- Upper half of a two-wheel turret that swivels endlessly under a robot vacuum.
- Datum: swivel axis, floor z = 0.
- Swivel bearing above: bore Ø6.48 at z 28, tapering to Ø6.15 at z 47. Thrust washer 12 × 6.4 × 1.6 under it; DIN 6799 size 5 clip over it.
- Drive shaft Ø3 on the axis, shoulders at z 22.35 and 49.35; it turns at 140 rpm and has another bearing further up. The Ø5 hub of its pinion ends at the lower shoulder and pushes up with 8 N at stall. Another gear's Ø5 hub sits on the upper shoulder.
- Axle Ø3 along y at z 12. Bevel gears round the crossing need x ±8 and y ±9.9.
- Wheels Ø24 at y = ±15, hubs from y = ±11.7.
- A cover closes it from below at z 12, with 2.6 × 8 screws at x = ±16.5. Round each screw its Ø8.6 collar rises to z 13, with a Ø5.8 socket, 1 mm deep, for the end of a screw post.
- Fixed well round it, radius 25.8.
- 100 N down through the washer to both wheels.
- Dust and hair; 100,000 a year, two mould slides at most.

Two shafts and the swivel all run in this piece, so it is moulded in acetal.

The sleeve follows the bearing's taper of 0.5° a side, which keeps 0.15 mm of play along all 19 mm. A groove of Ø5 takes the clip and needs the two slides. Its wall there is only 0.74 mm, the weakest point, but it carries just the turret's weight when the robot is lifted.

Inside, only the lowest 3.5 mm fits the shaft closely, right by its pinion. The rest opens with draft, since the shaft's other bearing is higher up.

A 46 mm disc takes the washer and clears the wheels by 0.9 mm. Below it, a case with 1.5 mm walls, 18 × 20 mm inside, surrounds the gears. Half bearings in its edge sit on the axle: 50 N ÷ (1.5 × 3) = 11 MPa. Two posts, tied to the case by ribs, take the screws.

CAD program (CadQuery, mm):

```python
"""Turret."""

from math import radians, tan
import cadquery as cq

RIB = 1.2
DRAFT = 0.6
LEAD = 0.3  # lead-in of bores and spigots
PILOT_D = 2.1
BOSS_D = 5.5
RUN_PLAY = 0.15
TURRET_D = 46
WHEEL_D = 24
AXLE_Z, AXLE_D, AXLE_L = WHEEL_D / 2, 3, 34.4
CASE_L, CASE_W, CASE_WALL = 18, 20, 1.5  # gear case under the turret, inside
TURRET_UNDER_Z = 24.9
TURRET_Z = 26.4
TURRET_SCREW_X = 16.5
WASHER_T = 1.6
BEARING_Z, BEARING_L, BEARING_DRAFT = TURRET_Z + WASHER_T, 19, 0.5  # the swivel's bearing, greased
CLIP_Z = BEARING_Z + BEARING_L + 0.4
CLIP_GROOVE_D = 5
CLIP_T = 0.7
SLEEVE_D, SLEEVE_FOOT_Z, SLEEVE_TOP_Z, SLEEVE_LAND_Z = 6, 22.5, CLIP_Z + 1.8, 26
SHAFT_D = 3


def lean(height, angle=DRAFT):
    return abs(height) * tan(radians(angle))


def drafted(sketch, root, tip, angle=DRAFT):
    """A prism of the sketch from height root to height tip, narrowing toward the tip."""
    solid = cq.Workplane("XY").placeSketch(sketch).extrude(abs(tip - root), taper=angle)
    if tip < root:
        solid = solid.mirror("XY")
    return solid.translate((0, 0, root))


def block(length, width, root, tip, radius=0, angle=DRAFT):
    """A drafted block, length along x and width along y at its root."""
    plan = cq.Sketch().rect(length, width)
    if radius:
        plan = plan.vertices().fillet(radius).reset()
    return drafted(plan, root, tip, angle)


def turned(points):
    """A solid of revolution about z from (radius, height) corners."""
    return cq.Workplane("XZ").polyline(points).close().revolve(360, (0, 0, 0), (0, 1, 0))


def post(d, root, tip, lead=0):
    """A drafted round post, d across at its tip."""
    way = 1 if tip > root else -1
    end = [(d / 2, tip - way * lead), (d / 2 - lead, tip)] if lead else [(d / 2, tip)]
    return turned([(0, root), (d / 2 + lean(tip - root), root), *end, (0, tip)])


def bore(d, mouth, end, lead=LEAD):
    """A cored hole with a lead-in at its mouth."""
    way = 1 if end > mouth else -1
    return turned([(0, mouth), (d / 2 + lead, mouth), (d / 2, mouth + way * lead), (d / 2, end), (0, end)])


def drafted_bore(d, mouth, end):
    """A deep cored hole with draft, d across halfway down."""
    way, slope = 1 if end > mouth else -1, lean(end - mouth) / 2
    return turned([(0, mouth), (d / 2 + slope + LEAD, mouth), (d / 2 + slope, mouth + way * LEAD), (d / 2 - slope, end), (0, end)])


def turret_case(root, tip):
    """One half of the case round the bevel gears, with half bearings at its open edge."""
    spread = 2 * CASE_WALL + 2 * lean(tip - root)
    axle = (
        cq.Workplane("XZ", origin=(0, 0, AXLE_Z))
        .circle((AXLE_D + RUN_PLAY) / 2)
        .extrude(AXLE_L / 2, both=True)
    )
    return (
        block(CASE_L + spread, CASE_W + spread, root, tip, 2)
        .cut(block(CASE_L, CASE_W, tip, root, 1))
        .cut(axle)
    )


def sleeve_r(z):
    return SLEEVE_D / 2 + lean(BEARING_Z + BEARING_L - z, BEARING_DRAFT)


turret = (
    post(TURRET_D, TURRET_UNDER_Z, TURRET_Z)
    .union(turret_case(TURRET_UNDER_Z, AXLE_Z))
    .union(post(SLEEVE_D, TURRET_UNDER_Z, SLEEVE_FOOT_Z))
)
sleeve, groove, clip_top = sleeve_r(CLIP_Z), CLIP_GROOVE_D / 2, CLIP_Z + CLIP_T + 0.1
turret = turret.union(
    turned([(0, TURRET_Z), (sleeve_r(TURRET_Z), TURRET_Z), (sleeve, CLIP_Z), (groove, CLIP_Z), (groove, clip_top),
            (sleeve, clip_top), (sleeve, SLEEVE_TOP_Z - LEAD), (sleeve - LEAD, SLEEVE_TOP_Z), (0, SLEEVE_TOP_Z)])
)
land = (SHAFT_D + RUN_PLAY) / 2  # the shaft runs in this land, close to its pinion, and in another bearing above the turret
turret = turret.cut(bore(2 * land, SLEEVE_FOOT_Z, SLEEVE_LAND_Z)).cut(
    turned([(0, SLEEVE_LAND_Z), (land, SLEEVE_LAND_Z), (land + lean(SLEEVE_TOP_Z - SLEEVE_LAND_Z, BEARING_DRAFT), SLEEVE_TOP_Z), (0, SLEEVE_TOP_Z)])
)

boss = post(BOSS_D, TURRET_UNDER_Z, AXLE_Z, LEAD)
rib = block(4.6, RIB + 0.2, TURRET_UNDER_Z, AXLE_Z + 2).translate((-4.2, 0, 0))
pilot = drafted_bore(PILOT_D, AXLE_Z, TURRET_UNDER_Z)
for angle in (0, 180):
    boss_at, rib_at, pilot_at = (
        part.translate((TURRET_SCREW_X, 0, 0)).rotate((0, 0, 0), (0, 0, 1), angle)
        for part in (boss, rib, pilot)
    )
    turret = turret.union(boss_at).union(rib_at).cut(pilot_at)

result = turret
```
